We need a strip that keeps the lower ball row of a guide carriage in place when the rail is out. There is one on each side, so 400,000 a year, preferably a single shape.

Coordinates: x from the middle, y from the rail's foot, z from mid-length.

- Balls: 3.969 mm, 0.26 g each, centres at x 9.99, y 12.01; no contact when loaded.
- Body, 50.8 long: groove's upper edge at x 10.3, y 14.1. Below the balls, a ledge slopes from x 9.7, y 9.4 to x 10.3, y 7.
- Seat: y 6.7, ending at a shoulder at x 16. M2 threads at x 13.8, z ±20; heads 1.6 high.
- Rail: from x 7.98, y 12 it slopes inward at 45 degrees to a waist at x 6.5, and from y 8.5 out again to x 10, y 5.
- End caps: 9.2 mm beyond each body end, to be covered from below; out to x 16.15 their underside is no lower than y 6.85, and from x 10.5 inward it rises to x 9.7, y 8.9; beyond x 16.15 they reach down to y 6.1. The seals beyond must seat freely.

Nothing, screw heads included, may hang below y 4.

Space between ball and rail sets the thickness. With 0.46 mm sheet, the lip clears each by about 0.2 mm. I choose stainless steel 304, formed in a progressive die.

A flat foot lies on the seat, a web rises past the ledge, and the lip reaches round under the balls to y 11.2. The slot to the body's groove is 3.73 mm. The 2.2 mm holes allow 0.1 mm of play, which can open it to 3.80, still 0.17 less than the ball. The shoulder lets the foot move outward by only 0.05 mm, so the lip keeps most of its gap to the balls.

The screw heads end at y 4.6, above the limit.

The ball-holding part is 50.2 mm long. The foot and lower web run on to 68.6 mm under both caps, 0.3 mm short at each end, so screw play cannot push a seal off its seat. The strip is symmetrical end to end, so turned round it fits the other side.

The part in CadQuery (millimetres):

```python
"""Lower retainer. Its foot runs on over both caps; the part that reaches round the balls is as long as the body."""

import cadquery as cq

LENGTH = 50.8
SEAT_Y = 6.7
SEAT_X = 16
SCREW_CLOSE = 2.2
STRIP_SCREW_X = 13.8
STRIP_SCREW_PITCH = 40
CAP_L = 9.2
SHEET, BEND_R = 0.46, 0.5
END_ROOM = 0.3  # more than the play on the screws, so that no retainer holds a cap or a seal off its seat
HOLD_L = LENGTH - 2 * END_ROOM
STRIP_L = HOLD_L + 2 * CAP_L
STRIP_LINE = [(SEAT_X - 0.05, SEAT_Y - SHEET / 2), (9.85, SEAT_Y - SHEET / 2), (9.15, 9.2), (7.72, 9.8), (7.72, 11.2)]
STRIP_LIP = cq.Vector(STRIP_LINE[1]) * 0.4 + cq.Vector(STRIP_LINE[2]) * 0.6
STRIP_HOLES = [(STRIP_SCREW_X, z * STRIP_SCREW_PITCH / 2) for z in (1, -1)]


def bent_sheet(line, length):
    points = [cq.Vector(p) for p in line]
    runs = [(b - a).normalized() for a, b in zip(points, points[1:])]
    normals = [cq.Vector(-d.y, d.x, 0) for d in runs]
    mitres = [(m + n) * (1 / (1 + m.dot(n))) for m, n in zip(normals, normals[1:])]
    sides = [normals[0], *mitres, normals[-1]]
    left = [p + s * (SHEET / 2) for p, s in zip(points, sides)]
    right = [p - s * (SHEET / 2) for p, s in zip(points, sides)]

    sheet = (
        cq.Workplane("XY")
        .workplane(offset=-length / 2)
        .polyline([(p.x, p.y) for p in left + right[::-1]])
        .close()
        .extrude(length)
    )
    for i in range(1, len(points) - 1):
        turns_left = runs[i - 1].cross(runs[i]).z > 0
        inner, outer = (left[i], right[i]) if turns_left else (right[i], left[i])
        for corner, radius in ((inner, BEND_R), (outer, BEND_R + SHEET)):
            sheet = (
                sheet.edges("|Z")
                .edges(cq.selectors.NearestToPointSelector((corner.x, corner.y, 0)))
                .fillet(radius)
            )
    return sheet


holes = (
    cq.Workplane("XZ", origin=(0, SEAT_Y, 0))
    .pushPoints(STRIP_HOLES)
    .circle(SCREW_CLOSE / 2)
    .extrude(2 * SHEET, both=True)
)

strip = (
    bent_sheet(STRIP_LINE, HOLD_L)
    .union(bent_sheet([*STRIP_LINE[:2], STRIP_LIP], STRIP_L))
    .cut(holes)
)

result = strip
```
